Two soldered brush leads end at the rear of an alternator regulator's brush box, and a cover must keep splash water and salt off them at -40 to +100 °C. With zero midway between the leads (x across, z up, mm), the 0.9 mm leads end level with the box's rear face at z = 5 and -5; the cover's seat, sunk 0.3 mm into that face, is 6.2 × 19.8 mm with 0.8 mm corners, centred at x = 1.5, z = 1.8. The leads are soldered in two round wells in its floor, 3.4 mm wide and 0.8 mm deep, centred at x = 0.6, z = 5 and -5. Two deep openings in the seat, 5.2 × 2.2 mm with 0.4 mm corners, are centred at x = 1.5, z = 10.2 and 0; the housing is glass-filled PPS, the cover may stand 1.5 mm proud of the box, and 100,000 are needed yearly.

No later access is asked for, so the cover is glued. I mould it in PPS-GF40 like the housing, so both expand alike and the glue line is not worked by the temperature swings.

The plate is 1.3 mm thick and stands 1 mm proud of the box, with a 0.6 mm bevel round its outer edge. It is 0.15 mm smaller than its seat all round, which is the room for glue.

Four pegs, 1.5 mm long, locate it: two in each opening, against the opening's ends with 0.05 mm of play. They also give the glue faces that work in shear.

The leads end 0.3 mm above the floor of the seat and would hold the cap off it. Two dimples, 2 mm wide and 0.5 mm deep, clear them by 0.2 mm.

CAD program (CadQuery, mm):

```python
"""Rear cap. The zero midway between the leads lies at x = 36.6, z = -9.7 here; the box's rear face is at y = 34.9, and +y points out of the box."""

import cadquery as cq

DRAFT = 0.5
RECESS_DRAFT = 10
BOX_X = 36.6
BOX_REAR = 34.9
BOX_PARTING = -9.7
BRUSH_PITCH = 10
BRUSH_Z = (BOX_PARTING + BRUSH_PITCH / 2, BOX_PARTING - BRUSH_PITCH / 2)
CAP, CAP_W, CAP_H, CAP_T, CAP_R, CAP_BEVEL = (38.1, -7.9), 6.2, 19.8, 1.3, 0.8, 0.6
CAP_SEAT, DIMPLE_D, DIMPLE_DEPTH = 0.3, 2, 0.5  # the leads are cut level with the box's rear face, and dimples in the cap clear their ends
CAP_Y = BOX_REAR - CAP_SEAT
CORE_W, CORE_H, CORES = 5.2, 2.2, (0.5, BOX_PARTING)  # the seat's two deep openings, with the heights of their centres
CORE_R, CAP_PLAY = 0.4, 0.15  # the play is the cap's glue line
PEG_L, PEG_PLAY, PEG_W = 1.5, 0.05, 1.1  # two pegs in each opening locate the cap and take the glue in shear


def panel(width, height, radius):
    """A centred rectangle with rounded corners."""
    return cq.Sketch().rect(width, height).vertices().fillet(radius)


# the ZX plane faces +y, with its x along z
cap = (
    cq.Workplane("ZX", origin=(CAP[0], CAP_Y, CAP[1]))
    .placeSketch(panel(CAP_H - 2 * CAP_PLAY, CAP_W - 2 * CAP_PLAY, CAP_R))
    .extrude(CAP_T, taper=DRAFT)
    .faces(">Y")
    .edges()
    .chamfer(CAP_BEVEL)
)

peg = panel(PEG_W, CORE_H - 2 * PEG_PLAY, CORE_R)
peg_x = CORE_W / 2 - PEG_PLAY - PEG_W / 2
for z in CORES:
    for x in (CAP[0] - peg_x, CAP[0] + peg_x):
        cap = cap.union(
            cq.Workplane("XZ", origin=(x, CAP_Y, z))
            .placeSketch(peg)
            .extrude(PEG_L, taper=DRAFT)
        )

for z in BRUSH_Z:
    cap = cap.cut(
        cq.Workplane("ZX", origin=(BOX_X, CAP_Y, z))
        .circle(DIMPLE_D / 2)
        .extrude(DIMPLE_DEPTH, taper=RECESS_DRAFT)
    )

result = cap
```
